- Tyre for all four wheels of a 15 kg robot without suspension.
- It must keep four wheels on a slightly twisted yard: about 1 mm of give under 37 N.
- Datum: the hub's seat on the wheel. The axle runs 50 above the road.
- Rim: a drum of 84 mm diameter from 24 inboard to 10.5 outboard, then a lip of 90 mm diameter, 2.5 thick, which stays visible.
- Room: a chassis wall 35 inboard; a cover 54 above the axle; on the front wheels also a steering arm, which does not spin with the wheel and stands 25.5 inboard where it passes the drum's edge.
- Drive torque up to 2.2 N m, speed 1.1 m/s. Kerbs may be struck at that speed.
- Dry asphalt and concrete, -10 to 40 °C.
- 1,200 a year.

Between the 84 mm drum and a 100 mm tread there are only 8 mm of rubber. Solid, that would hardly give under 37 N. So two rings of air lie inside, closed by the rim: about 5.4 mm deep, under a tread of 2.5 mm. A 2.5 mm rib between them, a 3 mm inner side wall and the solid outer edge hold the tread up. The 1 mm of give is an estimate, to be tested on a pressed sample.

Natural rubber is springy, grips dry ground and stays soft in the cold. It is compression moulded: the mould parts round the middle of the tread, and the tyre is stretched off the core that forms the chambers. That works because they open toward the rim.

The width is 38 mm, from 25 inboard to 13 outboard, flush with the lip's outer face. On the front wheels that leaves only 0.5 mm to the steering arm. So the moulded width may fall short by up to 1 mm but must not exceed 38 mm, and the tyre is pushed home against the lip when it is bonded. A step 0.1 mm clear of the lip leaves it in view. The tread's edges are rounded by 4 mm. The tyre is bonded to the drum, which also seals the air in.

The part in FreeCAD (millimetres):

```python
"""Tyre."""

import FreeCAD as App
import Part
from FreeCAD import Vector

GLUE = 0.1
TYRE_D, TYRE_W, TYRE_EDGE = 100, 38, 4
RIM_FACE = 13
RIM_D = 84
LIP_D = 90
LIP_T = 2.5
TREAD_T, TYRE_RIB, TYRE_SIDE = 2.5, 2.5, 3  # two air chambers let each tyre give about 1 mm under the robot's weight


def outline(points, radii):
    """A flat face in the XZ plane through these square corners, each rounded by its own radius."""
    corners = [Vector(x, 0, z) for x, z in points]
    bends = []
    for i, (corner, radius) in enumerate(zip(corners, radii)):
        before = (corners[i - 1] - corner).normalize() * radius
        after = (corners[(i + 1) % len(corners)] - corner).normalize() * radius
        middle = corner + (before + after) * (1 - 0.5 ** 0.5)
        bends.append((corner + before, middle, corner + after))
    edges = []
    for i, (start, middle, end) in enumerate(bends):
        if radii[i]:
            edges.append(Part.Arc(start, middle, end).toShape())
        edges.append(Part.LineSegment(end, bends[(i + 1) % len(bends)][0]).toShape())
    return Part.Face(Part.Wire(edges))


def oblong(x, y, radii):
    return outline([(x[0], y[0]), (x[1], y[0]), (x[1], y[1]), (x[0], y[1])], radii)


def tyre_chambers():
    """Two rings of air, which the rim closes."""
    back, lip, middle = RIM_FACE - TYRE_W, RIM_FACE - LIP_T, RIM_FACE - TYRE_W / 2
    chambers = []
    for ends in ((back + TYRE_SIDE, middle - TYRE_RIB / 2), (middle + TYRE_RIB / 2, lip - TYRE_RIB)):
        profile = oblong((RIM_D / 2 - 1, TYRE_D / 2 - TREAD_T), ends, [0, 2, 2, 0])
        chambers.append(profile.revolve(Vector(0, 0, 0), Vector(0, 0, 1), 360))
    return chambers


back, lip, inner = RIM_FACE - TYRE_W, RIM_FACE - LIP_T - GLUE, RIM_D / 2 + GLUE
section = [(inner, back), (TYRE_D / 2, back), (TYRE_D / 2, RIM_FACE), (LIP_D / 2 + GLUE, RIM_FACE), (LIP_D / 2 + GLUE, lip), (inner, lip)]
tyre = outline(section, [0, TYRE_EDGE, TYRE_EDGE, 0, 0, 0]).revolve(Vector(0, 0, 0), Vector(0, 0, 1), 360)
for chamber in tyre_chambers():
    tyre = tyre.cut(chamber)

result = tyre.removeSplitter()
Part.show(result)
```
